Design the hand-held body of a 500 µL pipette, at most 30 mm wide, used at 4–40 °C and only wiped with ethanol; 20,000 a year. Heights are from its foot, x is rearward from the plunger's axis, and a frame enters from below, Ø19.4 up to 20.5, then Ø17.4 with a Ø18.6 top at 111: its ear, R10.8 narrowing to R7.65 at x=10.5, pushes up with 30 N at 11.5, and two side latches, 6.1 wide and reaching R10.9, pull down with 35 N at 18.5, which the index finger takes. It stops a calibration nut (Ø15.7, neck Ø13.5, turned from above) at 111.3 and the 10 mm catches of an 8.4 mm wide ejector shaft (x=11.2–16.8) at 95, and carries a soft front grip at 42–102, a 20.5×9.6 colour cap with Ø2.3 pegs at x=−25 and −20, and a 6.6×22.6 side window at 40.8.

Two halves would put a seam through the grip, so I injection mould one ASA handle on a long core with 0.52° of draft. ASA is enough because the handle is only wiped.

A step in the bore leaves the frame's ear a ledge 0.4 mm wide round the barrel: about 16 mm², so 30 N gives 1.9 MPa. The latches enter two side slots and overlap the wall by 0.57 mm over 6.1 mm each. That is 7 mm² together, or 5 MPa at 35 N.

A hook rests on the index finger. From 1.9 mm under the cap it deepens to 11 mm at the barrel, where bending is greatest.

The Ø14.8 lip passes the nut's neck but stops its head. The handle's neck is flattened to x=11, otherwise the ejector shaft could not pass. Its roof slot is 8.7 mm wide, so each catch holds by 0.65 mm.  The widest place is 26.5 mm.

CAD program (FreeCAD, mm):

```python
"""Handle."""

import math

import FreeCAD as App
import Part
from FreeCAD import Vector

DRAFT = 0.52  # degrees, on long cores
SLOPE = math.tan(math.radians(DRAFT))
PLAY = 0.15  # a side, where moulded pieces slide
FIT = 0.1  # a side, where they only locate
ROOT = 0.4  # radius in moulded inside corners
HANDLE_Z = 108
FRAME_Z = 117
BARREL_R, BACK_X, BACK_R, BACK_H, FOOT_EDGE = 12.25, 10.5, 9.5, 97.5, 1.2
WALL, ROOF, NECK_BORE = 1.75, 2.5, 19.1
NECK_X, NECK_R = -4, 15
HOOK_X, HOOK_Z, HOOK_R, TOP_SLANT, TOP_CLEAR = -22.5, 104, 15.6, 8, 125
HOOK_TIP, HOOK_END, HOOK_W, HOOK_CORNER, HOOK_EDGE = -38, 106.5, 10, 6, 0.7
THROAT = (BARREL_R - 0.05, 107.2), (22, 117), (35.6, HOOK_END)  # root, crest and end of the finger's hollow
MOUTH_D = 19.4
LIP_D, LIP_H, LIP_GAP, STEP_R = 14.8, 1.5, 0.3, (11, 7.85)
CUFF_R, CUFF_BEVEL, CUFF_LINE = 13.25, 0.9, ((-15, 5.3), (0, 12), (21, 33))
PANEL_R, PANEL_BEVEL, PANEL_LINE = 10.3, 0.6, ((1, 96), (21, 67))
WINDOW_Z, WINDOW_W, WINDOW_L, WINDOW_R, DISH_L, DISH_DEPTH = 40.8, 6.8, 22.8, 0.5, 28.5, 1.3
LATCH_Z, LATCH_W, LATCH_H = 18.5, 6.8, 2.4
GRIP_Z = 72
GRIP_L = 60
GRIP_EDGE = -5
GRIP_ROUND = 14
CAP_X = -24
CAP_L = 20.5
CAP_W = 9.6
CAP_Z = 108
BED_R, CAP_SINK, PEG_D, PEG_HEAD, PEG_XS, PEG_Z = 11.3, 0.7, 2.3, 3.5, (-25, -20), 117.1
FRAME_L = 102
EAR_T = 2.5
SHAFT_X, SHAFT_W, SHAFT_R = (11.2, 16.8), 8.4, 2
LIP_Z = FRAME_Z + FRAME_L + LIP_GAP - HANDLE_Z


def line(*points):
    """An open line through (x, z) points in the middle plane."""
    return Part.makePolygon([Vector(x, 0, z) for x, z in points])


def tangent_arc(start, end, tangent):
    """An arc in the middle plane that leaves its start along a unit tangent."""
    start, end, tangent = [Vector(x, 0, z) for x, z in (start, end, tangent)]
    chord = end - start
    side = chord - tangent * chord.dot(tangent)
    centre = start + side * (chord.dot(chord) / (2 * side.dot(side)))
    middle = (start + end) * 0.5 - centre
    middle.normalize()
    return Part.Arc(start, centre + middle * (start - centre).Length, end).toShape()


def section(*points):
    """A closed outline of (x or radius, z) in the middle plane."""
    return Part.Face(line(*points, points[0]))


def across(face, half):
    """A solid from an outline in the middle plane, carried half its width each way."""
    return face.translated(Vector(0, -half, 0)).extrude(Vector(0, 2 * half, 0))


def lathe(face):
    """A full turn of an outline about the handle's axis."""
    return face.revolve(Vector(0, 0, 0), Vector(0, 0, 1), 360)


def rounded(block, radius, way):
    """A block with its edges along one direction rounded."""
    edges = [e for e in block.Edges if abs(e.tangentAt(e.FirstParameter).dot(way)) > 0.99]
    return block.makeFillet(radius, edges)


def egg(r, x, end_r, z=0):
    """A plan section: a circle on the axis, a smaller one at x, and their tangents."""
    s = (r - end_r) / x
    a, b = (r * s, r * math.sqrt(1 - s * s)), (x + end_r * s, end_r * math.sqrt(1 - s * s))
    way = 1 if x > 0 else -1
    a1, a2 = Vector(a[0], a[1], z), Vector(a[0], -a[1], z)
    b1, b2 = Vector(b[0], b[1], z), Vector(b[0], -b[1], z)
    plan = [
        Part.Arc(a1, Vector(-way * r, 0, z), a2),
        Part.LineSegment(a2, b2),
        Part.Arc(b2, Vector(x + way * end_r, 0, z), b1),
        Part.LineSegment(b1, a1),
    ]
    return Part.Face(Part.Wire([piece.toShape() for piece in plan]))


def egg_core(r, x, end_r, height):
    """A core of egg section that narrows upwards by the draft."""
    draw = height * SLOPE
    foot, top = egg(r, x, end_r), egg(r - draw, x, end_r - draw, height)
    return Part.makeLoft([foot.OuterWire, top.OuterWire], True, True)


def normal_z(face):
    """How far a face looks up, at its middle."""
    u0, u1, v0, v1 = face.ParameterRange
    return face.normalAt((u0 + u1) / 2, (v0 + v1) / 2).z


def rim(faces):
    """The edges round a patch of faces."""
    edges = [edge for face in faces for edge in face.Edges]
    return [edge for edge in edges if sum(edge.isSame(other) for other in edges) == 1]


def under_top(sink=0):
    """All that lies under the handle's top: an arc over the hook that runs out in a slant."""
    r, slant = HOOK_R - sink, math.radians(TOP_SLANT)
    start = (HOOK_X - r, HOOK_Z)
    crest = (HOOK_X + r * math.sin(slant), HOOK_Z + r * math.cos(slant))
    rear = (crest[0] + 50, crest[1] - 50 * math.tan(slant))
    outline = Part.Wire([
        tangent_arc(start, crest, (0, 1)),
        line(crest, rear, (rear[0], BACK_H), (HOOK_X - r, BACK_H), start),
    ])
    return across(Part.Face(outline), 20)


def cheeks():
    """The hook's width, which tapers from the barrel to a rounded end."""
    between = egg(THROAT[0][0], HOOK_TIP, HOOK_W / 2, HOOK_END).extrude(Vector(0, 0, 30))
    width = HOOK_W + 3.4
    end = rounded(Part.makeBox(15, width, 20, Vector(-45, -width / 2, HOOK_END)), HOOK_CORNER, Vector(1, 0, 0))
    corners = Part.makeBox(15, 20, 8, Vector(-45, -10, HOOK_END - 4)).cut(end)
    return between.cut(corners)


def grip_patch():
    """The grip's outline, seen from the side, right across the handle."""
    low, high, front = GRIP_Z - GRIP_L / 2, GRIP_Z + GRIP_L / 2, -BARREL_R - 0.3
    outline = Part.Wire([
        line((front, high), (-20, high), (-20, low), (front, low)),
        tangent_arc((GRIP_EDGE, low + GRIP_ROUND), (front, low), (0, -1)),
        line((GRIP_EDGE, low + GRIP_ROUND), (GRIP_EDGE, high - GRIP_ROUND)),
        tangent_arc((GRIP_EDGE, high - GRIP_ROUND), (front, high), (0, 1)),
    ])
    return across(Part.Face(outline), 15).cut(Part.makeCylinder(BED_R, high + 1))


def cap_patch(play=0):
    """The colour cap's leaf outline, from the floor of its recess up."""
    front = Vector(CAP_X - CAP_L / 2 - play, 0, CAP_Z)
    rear = Vector(CAP_X + CAP_L / 2 + play, 0, CAP_Z)
    leaf = Part.Wire([
        Part.Arc(front, Vector(CAP_X, side * (CAP_W / 2 + play), CAP_Z), rear).toShape() for side in (1, -1)
    ])
    patch = rounded(Part.Face(leaf).extrude(Vector(0, 0, 15)), 0.8, Vector(0, 0, 1))
    return patch.cut(under_top(CAP_SINK))


def peg(play=0, below=0):
    """A peg of the colour cap with its staked head."""
    r, head = PEG_D / 2 + play, PEG_HEAD / 2
    return lathe(section((0, -below), (head, -below), (head, 0.1), (r, 0.1 + head - r), (r, 2.5), (0, 2.5)))


def handle_outside():
    """The handle before it is cored."""
    root, crest, end = THROAT
    outline = Part.Wire([
        tangent_arc(crest, root, (-1, 0)),
        tangent_arc(crest, end, (1, 0)),
        line(end, (end[0], HOOK_Z), (45, HOOK_Z), (45, TOP_CLEAR), (0, TOP_CLEAR), (0, root[1]), root),
    ])
    hook = lathe(Part.Face(outline)).common(Part.makeBox(50, 100, 50, Vector(-53, -50, 90)))
    hook = hook.common(cheeks()).removeSplitter()
    hook = hook.makeFillet(HOOK_EDGE, [
        e for f in hook.Faces if isinstance(f.Surface, Part.Toroid)
        for e in f.Edges if abs(e.CenterOfMass.y) > 4 and e.CenterOfMass.x < -3.1
    ])

    # flattened behind, where the pusher runs
    neck = Part.makeCone(NECK_R, NECK_R - 30 * SLOPE, 30, Vector(NECK_X, 0, BACK_H))
    neck.rotate(Vector(NECK_X, 0, 0), Vector(0, 0, 1), 180)  # keeps the seam off the flat
    head = Part.makeCylinder(BARREL_R, 30, Vector(0, 0, BACK_H)).common(neck)
    head = head.fuse(hook).removeSplitter()
    head = head.common(under_top()).removeSplitter()
    head = head.makeFillet(HOOK_EDGE, rim([f for f in head.Faces if normal_z(f) > 0.2]))

    # the raised band round the foot, which sweeps up and fades into the side
    start, middle, end = [Vector(x, 0, z) for x, z in CUFF_LINE]
    above = Part.Wire([
        Part.Arc(start, middle, end).toShape(),
        line(CUFF_LINE[2], (CUFF_LINE[2][0], 40), (CUFF_LINE[0][0], 40), CUFF_LINE[0]),
    ])
    cuff = egg(CUFF_R, BACK_X, BACK_R - 0.2).extrude(Vector(0, 0, 35))
    cuff = cuff.cut(across(Part.Face(above), 15)).removeSplitter()
    cuff = cuff.makeChamfer(CUFF_BEVEL, [e for e in cuff.Edges if e.BoundBox.ZMin > 1])
    cuff = cuff.makeFillet(FOOT_EDGE + 0.3, [e for e in cuff.Edges if e.CenterOfMass.z < 0.01])

    # the raised panel behind the thumb
    panel = egg(BARREL_R - 0.1, BACK_X + BACK_R - PANEL_R - 0.1, PANEL_R, BACK_H).extrude(Vector(0, 0, -35))
    below = section(*PANEL_LINE, (PANEL_LINE[1][0], 60), (-15, 60), (-15, PANEL_LINE[0][1]))
    panel = panel.cut(across(below, 15)).removeSplitter()
    panel = panel.makeChamfer(PANEL_BEVEL, rim([f for f in panel.Faces if normal_z(f) < -0.2]))

    outside = egg(BARREL_R, BACK_X, BACK_R).extrude(Vector(0, 0, BACK_H))
    outside = outside.makeFillet(FOOT_EDGE, [e for e in outside.Edges if e.CenterOfMass.z < 0.01])
    outside = outside.multiFuse([head, cuff, panel]).removeSplitter()
    return outside.cut(grip_patch()).removeSplitter()


def handle_room():
    """The long core from the foot to the lip"""
    neck = LIP_Z - BACK_H + ROOF
    room = egg_core(BARREL_R - WALL, BACK_X, BACK_R - WALL, BACK_H - ROOF)
    bore = Part.makeCone(NECK_BORE / 2, NECK_BORE / 2 - neck * SLOPE, neck, Vector(0, 0, BACK_H - ROOF))
    step = egg_core(STEP_R[0], BACK_X, STEP_R[1], FRAME_Z + EAR_T - HANDLE_Z)  # its step takes the thrust of fitting a tip
    return room.multiFuse([bore, step]).removeSplitter()


def shaft_hole(play=0):
    """The way through the roof for the pusher's shaft."""
    (near, far), half = SHAFT_X, SHAFT_W / 2 + play
    corners = [(near - play, -half), (far + play, 0.1 - half), (far + play, half - 0.1), (near - play, half)]
    plan = Part.makePolygon([Vector(x, y, BACK_H) for x, y in corners + corners[:1]])
    hole = Part.Face(plan).extrude(Vector(0, 0, -ROOF))
    return hole.makeFillet(SHAFT_R + play, [
        e for e in hole.Edges if e.BoundBox.ZLength > 1 and e.CenterOfMass.x > far
    ])


def make_handle():
    dish_r = DISH_L**2 / 8 / DISH_DEPTH + DISH_DEPTH / 2
    handle = handle_outside()
    handle = handle.cut(handle_room())
    handle = handle.cut(cap_patch(FIT))

    mouth = lathe(section(
        (0, LIP_Z), (LIP_D / 2, LIP_Z), (LIP_D / 2, LIP_Z + LIP_H), (MOUTH_D / 2, LIP_Z + LIP_H),
        (MOUTH_D / 2 + 0.2, TOP_CLEAR), (0, TOP_CLEAR)))
    mouth = mouth.makeFillet(ROOT, [
        e for e in mouth.Edges
        if isinstance(e.Curve, Part.Circle) and abs(e.Curve.Radius - MOUTH_D / 2) < 0.01
    ])
    handle = handle.cut(mouth)
    handle = handle.cut(shaft_hole(PLAY))
    for x in PEG_XS:
        handle = handle.cut(peg(FIT, below=2).translated(Vector(x, 0, PEG_Z)))

    dish_y = DISH_DEPTH - BARREL_R - dish_r
    handle = handle.cut(Part.makeCylinder(dish_r, 13, Vector(-6.5, dish_y, WINDOW_Z), Vector(1, 0, 0)))
    window = Part.makeBox(WINDOW_W, 6, WINDOW_L, Vector(-WINDOW_W / 2, -14, WINDOW_Z - WINDOW_L / 2))
    handle = handle.cut(rounded(window, WINDOW_R, Vector(0, 1, 0)))

    # latch slots
    latch = Part.makeBox(LATCH_W, 30, LATCH_H, Vector(-LATCH_W / 2, -15, LATCH_Z))
    handle = handle.cut(rounded(latch, 0.3, Vector(0, 1, 0)))
    return handle.removeSplitter()


result = make_handle()
Part.show(result)
```
